One of a handed pair of plates that join a lifting arm's parallel links and lift cylinder to its rear head. Datum: the upper pivot, x forward, z up.

- Upper pivot (0, 0): needle bearing 25 × 32 × 12, up to 6 kN.
- Lower pivot (6, -85): needle bearing 20 × 26 × 10, fitted from outside, 2.7 kN.
- Cylinder pin, 20 mm, at (20, -115): reaches 10 mm into the plate with 2.8 kN. It must be secured, yet slide out sideways.
- Head: shoulder at x = -46; M6 threads at x = -37, z = 2 to -148 in steps of 30; 8 mm dowels at (-37, -13) and (-37, -133), standing out 6 mm.
- The moving links pass 30 mm above the pivot and 16 mm out from the head's face. A cover sweeps past 171 mm below the pivot.
- 120 a year.

Three pins load one flat piece, so it is milled from 7075 plate, 12 mm thick. That is the upper bearing's full width, and 6 kN on 32 × 12 mm is only 16 MPa.

Both bearing seats are bored 0.04 mm under size for a press fit. The lower one is 10 mm deep and ends at a 2 mm lip, which stops the bearing. The cylinder pin has a plain 20.02 mm bore right through, so it can slide out; 2.8 kN on 20 × 10 mm is 14 MPa. An M6 set screw holds it. The front edge slopes there, and the screw's hole enters square to it.

About 10 mm of metal remains between the lower seat and the pin's bore. The top is rounded to 28.5 mm about the pivot and the belly to 168 mm, which clears the links and the cover. The screw heads are sunk.

The back edge stands at x = -45.8, which leaves a gap of 0.2 mm to the head's shoulder. The dowels already place the plate and their holes are only 0.02 mm over size, so if the edge lay right on the shoulder, at x = -46, an error of 0.1 mm in milling would keep the plate off its dowels.

CAD program (CadQuery, mm):

```python
"""Rear plate near."""

from math import atan2, cos, sin, sqrt
import cadquery as cq

CLEAR = {3: 3.4, 4: 4.5, 5: 5.5, 6: 6.6, 8: 9, 10: 11}
LEAD = 0.5  # lead-in chamfer
PRESS = 0.04
SLIP = 0.02
REAR_L = 180
PIVOT_Z = 43  # upper pivot above the middle of the rear head's fork
BOSS_R = 28.5
HEAD_STEP_Z = 62
HEAD_SHOULDER_X, BELLY_R = 134, 168
PLATE_Y, PLATE_T = 40, 12
PLATE_OUT = PLATE_Y + PLATE_T
LOWER_PIVOT = (6, -85)
ANCHOR = (20, -115)
ANCHOR_D = 20
PLATE_TOE = 8
PLATE_KNEE = 50
SHOULDER_GAP = 0.2  # behind the back edge, so that the dowels alone place the plate
UPPER_OD = 32
LOWER_D = 20
LOWER_OD = 26
LOWER_W = 10
UPPER_SEAT, LOWER_SEAT = UPPER_OD - PRESS, LOWER_OD - PRESS
REAR_SCREWS = [(-37, 2 - 30 * k) for k in range(6)]
REAR_DOWELS = [(-37, -13), (-37, -133)]

TOE_ANGLE = atan2(PLATE_KNEE - PLATE_TOE, ANCHOR[1] + BELLY_R + 1)
ANCHOR_EDGE = (PLATE_KNEE - ANCHOR[0]) * cos(TOE_ANGLE)

inside = cq.Workplane("XZ", origin=(0, -PLATE_Y, 0))
outside = cq.Workplane("XZ", origin=(0, -PLATE_OUT, 0))
mid_y = -(PLATE_Y + PLATE_T / 2)

back = HEAD_SHOULDER_X - REAR_L + SHOULDER_GAP
step = HEAD_STEP_Z - PIVOT_Z
boss_x = -sqrt(BOSS_R**2 - step**2)  # where the boss meets the head's step


def corner(x, z):
    return cq.selectors.NearestToPointSelector((x, mid_y, z))


plate = (
    inside.moveTo(back, step)
    .lineTo(boss_x, step)
    .threePointArc((0, BOSS_R), (BOSS_R, 0))
    .lineTo(PLATE_KNEE, ANCHOR[1])
    .lineTo(PLATE_TOE, -BELLY_R - 1)
    .lineTo(back, -BELLY_R - 1)
    .close()
    .extrude(PLATE_T)
    .intersect(inside.circle(BELLY_R).extrude(PLATE_T))
)
plate = plate.edges("|Y").edges(corner(PLATE_KNEE, ANCHOR[1])).fillet(30)
plate = plate.edges("|Y").edges(corner(PLATE_TOE, -BELLY_R)).fillet(16)
plate = plate.edges("|Y").edges(corner(boss_x, step)).fillet(14)

# upper pivot, dowels and anchor pin, from the inner face
# the anchor's pin slides out with the arm raised, so that the cylinder can be changed from below
plate = (
    plate.cut(inside.circle(UPPER_SEAT / 2).extrude(PLATE_T))
    .cut(inside.pushPoints(REAR_DOWELS).circle((8 + SLIP) / 2).extrude(8))
    .cut(inside.center(*ANCHOR).circle((ANCHOR_D + SLIP) / 2).extrude(PLATE_T))
)
plate = plate.faces(">Y").edges("%CIRCLE").filter(lambda e: e.IsClosed()).chamfer(LEAD)

# lower pivot and screws, from the outer face
plate = (
    plate.copyWorkplane(outside)
    .pushPoints([LOWER_PIVOT])
    .cboreHole(LOWER_D + 1, LOWER_SEAT, LOWER_W)
)
plate = (
    plate.faces("<Y")
    .edges("%CIRCLE")
    .edges(cq.selectors.NearestToPointSelector((LOWER_PIVOT[0], -PLATE_OUT, LOWER_PIVOT[1])))
    .chamfer(LEAD)
)
plate = plate.copyWorkplane(outside).pushPoints(REAR_SCREWS).cboreHole(CLEAR[6], 11, 6.2)

# square to the edge, from the pin's axis
anchor_screw = (
    cq.Workplane(
        cq.Plane(
            origin=(ANCHOR[0], mid_y, ANCHOR[1]),
            xDir=(0, 1, 0),
            normal=(cos(TOE_ANGLE), 0, -sin(TOE_ANGLE)),
        )
    )
    .circle(6 / 2)
    .extrude(ANCHOR_EDGE + 1)
)

result = plate.cut(anchor_screw)
```
